This is the stub axle for the robot's four wheels that have no motor of their own. All stations are in mm from the robot's middle plane. Two 6205 bearings (25 mm bore) lie at 125–140 and 178–193, with a spacer between their inner rings. A lip seal for a 32 mm shaft lies at 196–203. Outside the hull come a sprocket hub at 208–255 and a wheel hub at 255–342, both bored 25 mm for an 8 × 7 key. The axle is assembled with its bearings on the bench and pushed in from outside; wheel and sprocket must come off in the field. Worst case, the 350 mm wheel carries 1,000 N at station 312, and the chain brings 160 N m and pulls level with 2.8 kN at 229. Mud and water are normal. Quantity: 100 a year.

Everything here is round and in line, so the axle is turned from quenched and tempered 42CrMo4 bar, 221 mm long, and zinc plated outboard of its seal.

A 32 mm collar at 193–208 does three jobs: the outer bearing stops against it, the seal runs on it, and the sprocket hub seats on its other face. The second job is the hard one: mud under the lip would soon wear a groove into soft zinc and unhardened steel. So the seal's track at 196–203 is induction hardened to 55 HRC and plunge-ground to Ra 0.2–0.8 µm. The zinc stays outboard of 203, which also keeps the bearing seats to size. Plating can embrittle steel this strong, so the axle is baked at about 190 °C straight after it. The bearing seats are 25.01 mm for a light press. Both ends are 24.96 mm, so bearings, sprocket and wheel slide over them. A circlip groove at the inner end closes the stack.

One 110 mm keyway serves both hubs, so torque passes from sprocket to wheel through a single key. Bending peaks in the middle of the outer bearing. Upright, the wheel's load gives 1,000 N × 126 mm = 126 N m. Level, the chain gives 2,800 N × 44 mm = 123 N m, and the tyre's thrust of 160 N m / 0.175 m = 914 N adds 115 N m. Together that is 269 N m. On the 25 mm seat's 1,530 mm³ it makes 176 MPa, which even C45 bears at rest.

But the axle turns, so this stress reverses at every turn. At 193 the same loads give 241 N m, or 158 MPa, and a sharp corner can treble that to about 470 MPa. C45 endures only about 250 MPa. So both roots of the collar have a 0.8 mm radius, which the bearing's corner and the sprocket's 1 mm chamfer clear, and the steel is 42CrMo4, quenched and tempered, in place of C45. The radius brings the peak down to about 2.1 × 158 = 330 MPa, and that steel endures about 450 MPa.

The axle ends 1 mm inside the wheel hub. An M12 screw in its end therefore clamps the hubs and not the axle.

The model, in build123d:

```python
"""Axle."""

from build123d import *

PZ = (0, 0, 1)
NZ = (0, 0, -1)
CUT = Mode.SUBTRACT
AXLE_D = 25
AXLE_END = 341
IDLER_START = 120
DRIVE_START = 36
BEARING_AT = (125, 178)
BEARING_W = 15
BEARING_END = BEARING_AT[1] + BEARING_W
SPROCKET_AT = 208
ROOT_R = 0.8  # at both roots of the collar; the bearing's corner and the sprocket's chamfer are 1
WHEEL_KEY, DRIVE_KEY = (264, 110), (76, 56)  # middle and length, DIN 6885 8 x 7


def on(at, way=PZ, x=None):
    """A place whose z points that way."""
    return Plane(at, x_dir=x, z_dir=way).location


def outline(*corners, plane=Plane.XY):
    """A sketch through corners (x, y), or (x, y, radius) where they are rounded."""
    with BuildSketch() as sketch:
        with BuildLine():
            Polyline([c[:2] for c in corners], close=True)
        make_face()
        for x, y, radius in (c for c in corners if len(c) == 3):
            fillet(sketch.vertices().sort_by_distance((x, y, 0))[0], radius)
    return plane * sketch.sketch


def turned(*corners, at=Location(), mode=Mode.ADD):
    """Revolves a half section about z. Corners are (diameter, z), or (diameter, z, chamfer)."""
    points, ring = [], [Vector(c[0] / 2, c[1]) for c in corners]
    for k, corner in enumerate(corners):
        near = (ring[k - 1], ring[(k + 1) % len(ring)])
        points += [ring[k] + (p - ring[k]).normalized() * corner[2] for p in near] if len(corner) == 3 else [ring[k]]
    revolve(at * outline(*[(p.X, p.Y) for p in points], plane=Plane.XZ), Axis.Z.located(at), mode=mode)


def bore(at, way, d, depth, lead=0):
    """A hole, with a lead-in chamfer or countersink at its mouth."""
    mouth = [(d + 2 * lead, 0), (d, lead)] if lead else [(d, 0)]
    turned((0, 0), *mouth, (d, depth), (0, depth), at=on(at, way), mode=CUT)


def holes(points, d, top, depth=None, lead=0):
    """Holes down from the face at z = top, through to z = 0 if no depth is given."""
    for x, y in points:
        bore((x, y, top), NZ, d, depth or top, lead)


driven = False

clip, slip, seat = BEARING_AT[0], AXLE_D - 0.04, AXLE_D + 0.01
start = DRIVE_START if driven else IDLER_START
with BuildPart() as piece:
    turned((0, start), (slip, start, 1), (slip, clip - 1.3), (23.9, clip - 1.3), (23.9, clip), (seat, clip), (seat, BEARING_END), (32, BEARING_END, 0.5),
           (32, SPROCKET_AT, 1), (slip, SPROCKET_AT), (slip, AXLE_END, 1), (0, AXLE_END))  # hardened and ground at 196 to 203, under the seal; zinc only outboard of that
    fillet([piece.edges().sort_by_distance((0, d / 2, z))[0] for d, z in ((seat, BEARING_END), (slip, SPROCKET_AT))], ROOT_R)
    holes([(0, 0)], 12, AXLE_END, 30)
    with BuildSketch(Plane.YZ.offset(AXLE_D / 2 - 4)):
        for middle, length in (WHEEL_KEY, DRIVE_KEY)[:1 + driven]:
            with Locations((0, middle)):
                SlotOverall(length, 8, rotation=90)
    extrude(amount=5, mode=CUT)

result = piece.part
```
